This is the frame of a ball screw axis: it holds the guide rail and both end covers, and bolts to the customer's machine. Measure x from one end, y from the centre line, z from the underside.

- Length 530 mm.
- Rail 23 mm wide, 528 long, seated at z 12.5 on y 0; nine M6 screws, 60 apart, centred at x 265, reaching 11 mm below the seat. The rail needs one straight side datum.
- End covers, both ends: M5 at y ±38.5, z 48.5 and y ±33.5, z 14.5; 7 mm hollow dowels round the lower pair, 4 mm deep.
- Inside run a guide block 48 mm wide, above z 19.5, and a carriage 64 mm wide, above z 27; its ledges pass over the walls at z 63.
- Below: size 5 slot nuts, 44 apart. Sides: type 8 switches at z 27.5, hooked brackets at z 42.5, and clamps near the foot.
- Load: 5,600 N down on the rail.
- Dry indoor use; 3,000 a year in several lengths.

One section in several lengths calls for an extrusion: 6063-T6, sawn, machined and anodised. Every slot that runs the full length comes from the die.

The section is a U, 90 mm wide and 62 high, which leaves 1 mm under the carriage's ledges. The walls are 7.5 mm at the top and waist. They thicken to 11.5 mm around the upper end screws, where they still clear the 64 mm carriage by 1.5 mm a side.

The floor is 14.5 mm, with 8.1 mm left above the T-slots. The rail's seat is extruded 0.5 mm proud and milled to z 12.5, between shoulders 2 mm high. It is 23.1 mm wide, so the rail lies against the -y shoulder and has 0.1 mm at the other. The M6 threads go right through the floor.

The screw ports are extruded at 3.6 mm, small enough for the drill to cut them true to the rail's seat before tapping 18 mm deep. The 7 mm dowel seats share the lower ports' centres.

CAD program (FreeCAD, mm):

```python
"""Profile."""

import math
import FreeCAD as App
import Part
from FreeCAD import Vector

STROKE = 350
PITCH = {3: 0.5, 4: 0.7, 5: 0.8, 6: 1.0}  # ISO coarse threads
DRILL_POINT = 140
LEAD_IN = 0.4  # chamfer on seats and edges
PROFILE_L = STROKE + 180
PROFILE_W = 90
PROFILE_H = 62
WALL_TOP = 7.5
WALL = 11.5
WALL_STEP_Z = 53.5
FLOOR = 14.5
WALL_WAIST = (26.5, 40)  # the wall is as thin as its top between these heights
CLAMP_GROOVE_Z, CLAMP_GROOVE_H, CLAMP_GROOVE_DEEP = 3.5, 3.5, 1.5
SLOT_OPEN, SLOT_DEEP = 5.1, 4.6  # both side slots
SENSOR_SLOT_Z, SENSOR_SLOT_H, SENSOR_SLOT_LIP = 27.5, 6.6, 1.4  # slot for type 8 proximity switches
BRACKET_SLOT_Z, BRACKET_SLOT_HOOK, BRACKET_SLOT_LIP = 42.5, 1.2, 2.6
T_SLOT_Y = 22  # two slots for size 5 slot nuts in the underside
T_SLOT_OPEN, T_SLOT_LIP, T_SLOT_W, T_SLOT_DEEP = 5.2, 1.8, 11.6, 6.4
UPPER_SCREW, LOWER_SCREW = (38.5, 48.5), (33.5, 14.5)  # y, z of the end covers' M5 screws
END_SCREWS = [(side * y, z) for y, z in (UPPER_SCREW, LOWER_SCREW) for side in (-1, 1)]
PORT_D, PORT_THREAD = 3.6, 18  # the ports are extruded small and drilled true to the rail's seat
DOWELS = [(side * LOWER_SCREW[0], LOWER_SCREW[1]) for side in (-1, 1)]
DOWEL_D = 7
DOWEL_EDGE = 0.3
DOWEL_SEAT = 4  # pressed to the floor of an H7 seat in the profile; the cover's seat is as deep
RAIL_W = 23
RAIL_Z = 12.5  # its seat
RAIL_PITCH, RAIL_HOLES = 60, 9
RAIL_XS = [PROFILE_L / 2 + RAIL_PITCH * (i - (RAIL_HOLES - 1) / 2) for i in range(RAIL_HOLES)]
SEAT_PLAY = 0.1  # the rail lies against its datum shoulder at -y; this is left at the other
SEAT_STOCK = 0.5  # extruded faces that are milled stand this much proud


def rounded(corners):
    """A polygon in the YZ plane from corners (y, z) or (y, z, radius)."""
    points = [Vector(0, c[0], c[1]) for c in corners]
    bends = []  # start, middle and end of each corner's arc
    for i, corner in enumerate(corners):
        p = points[i]
        if len(corner) == 2:
            bends.append((p, None, p))
            continue
        radius = corner[2]
        back = (points[i - 1] - p).normalize()
        ahead = (points[(i + 1) % len(points)] - p).normalize()
        half_angle = back.getAngle(ahead) / 2
        tangent = radius / math.tan(half_angle)
        inward = (back + ahead).normalize()
        middle = p + inward * (radius / math.sin(half_angle) - radius)
        bends.append((p + back * tangent, middle, p + ahead * tangent))
    edges = []
    for i, (start, middle, end) in enumerate(bends):
        if middle is not None:
            edges.append(Part.Arc(start, middle, end).toShape())
        edges.append(Part.LineSegment(end, bends[(i + 1) % len(bends)][0]).toShape())
    return Part.Face(Part.Wire(edges))


def symmetric(half):
    """A section from the corners of its right half, listed upward."""
    return rounded([*half, *[(-c[0], *c[1:]) for c in reversed(half)]])


def point_length(d):
    return d / 2 / math.tan(math.radians(DRILL_POINT / 2))


def drilled_depth(size, thread):
    """Core holes go three pitches past the thread."""
    return thread + 3 * PITCH[size]


def drilled(d, depth, mouth, inward):
    """A blind hole from its mouth inward, with its drill point."""
    bore = Part.makeCylinder(d / 2, depth, mouth, inward)
    point = Part.makeCone(d / 2, 0, point_length(d), mouth + inward * depth, inward)
    return bore.fuse(point)


def tapped(size, thread, mouth, inward):
    """A blind thread from its mouth inward, in its core hole."""
    core = drilled(size - PITCH[size], drilled_depth(size, thread), mouth, inward)
    return core.fuse(Part.makeCylinder(size / 2, thread, mouth, inward))


def lead_in(d, mouth, inward, edge=LEAD_IN):
    """The chamfer at the mouth of a bore."""
    return Part.makeCone(d / 2 + edge, d / 2, edge, mouth, inward)


def profile_section():
    side, inner, top = PROFILE_W / 2, PROFILE_W / 2 - WALL, PROFILE_W / 2 - WALL_TOP
    back = side - SLOT_DEEP
    t_slot = [(T_SLOT_OPEN / 2, 0, 0.4), (T_SLOT_OPEN / 2, T_SLOT_LIP, 0.4), (T_SLOT_W / 2, T_SLOT_LIP, 0.4), (T_SLOT_W / 2, T_SLOT_DEEP - 2, 0.8), (T_SLOT_W / 2 - 2, T_SLOT_DEEP, 0.8)]
    sensor = [(side, SLOT_OPEN / 2, 0.4), (side - SENSOR_SLOT_LIP, SLOT_OPEN / 2, 0.3), (side - SENSOR_SLOT_LIP, SENSOR_SLOT_H / 2, 0.3), (back, SENSOR_SLOT_H / 2, 0.8)]
    low, high = BRACKET_SLOT_Z - SLOT_OPEN / 2, BRACKET_SLOT_Z + SLOT_OPEN / 2
    half = [
        *[(T_SLOT_Y - u, z, r) for u, z, r in t_slot],
        *[(T_SLOT_Y + u, z, r) for u, z, r in reversed(t_slot)],
        (side, 0, 0.5),
        (side, CLAMP_GROOVE_Z, 0.4),
        (side - CLAMP_GROOVE_DEEP, CLAMP_GROOVE_Z, 0.4),
        (side - CLAMP_GROOVE_DEEP, CLAMP_GROOVE_Z + 1.2, 0.8),
        (side, CLAMP_GROOVE_Z + CLAMP_GROOVE_H, 0.8),
        *[(y, SENSOR_SLOT_Z - v, r) for y, v, r in sensor],
        *[(y, SENSOR_SLOT_Z + v, r) for y, v, r in reversed(sensor)],
        (side, low, 0.4),
        (side - BRACKET_SLOT_LIP, low, 0.4),
        (side - BRACKET_SLOT_LIP, low - BRACKET_SLOT_HOOK, 0.5),
        (back, low - BRACKET_SLOT_HOOK, 0.5),
        (back, high, 1),
        (side, high, 0.4),
        (side, PROFILE_H, 1),
        (top, PROFILE_H, 0.5),
        (top, WALL_STEP_Z + WALL - WALL_TOP, 2),
        (inner, WALL_STEP_Z, 2),
        (inner, WALL_WAIST[1] + WALL - WALL_TOP, 2),
        (top, WALL_WAIST[1], 2),
        (top, WALL_WAIST[0], 2),
        (top - WALL_WAIST[0] + FLOOR, FLOOR, 2),
        (RAIL_W / 2 - SEAT_STOCK, FLOOR, 0.4),
        (RAIL_W / 2 - SEAT_STOCK, RAIL_Z + SEAT_STOCK, 0.4),
    ]
    return symmetric(half)


along = Vector(PROFILE_L, 0, 0)
profile = profile_section().extrude(along)
# screw ports
profile = profile.cut([Part.makeCylinder(PORT_D / 2, PROFILE_L, Vector(0, y, z), Vector(1, 0, 0)) for y, z in END_SCREWS])

# the rail's seat, with a lead-in on both shoulders
half = (RAIL_W + SEAT_PLAY) / 2
section = symmetric([(half, RAIL_Z), (half, FLOOR - LEAD_IN), (half + LEAD_IN, FLOOR)])
profile = profile.cut(section.translated(Vector(0, SEAT_PLAY / 2, 0)).extrude(along))
profile = profile.cut([Part.makeCylinder(6 / 2, RAIL_Z, Vector(x, 0, 0)) for x in RAIL_XS])

for x, inward in ((0, Vector(1, 0, 0)), (PROFILE_L, Vector(-1, 0, 0))):
    for y, z in END_SCREWS:
        profile = profile.cut(tapped(5, PORT_THREAD, Vector(x, y, z), inward))
    for y, z in DOWELS:  # H7
        profile = profile.cut(drilled(DOWEL_D, DOWEL_SEAT, Vector(x, y, z), inward))
        profile = profile.cut(lead_in(DOWEL_D, Vector(x, y, z), inward, DOWEL_EDGE))

result = profile.removeSplitter()
Part.show(result)
```
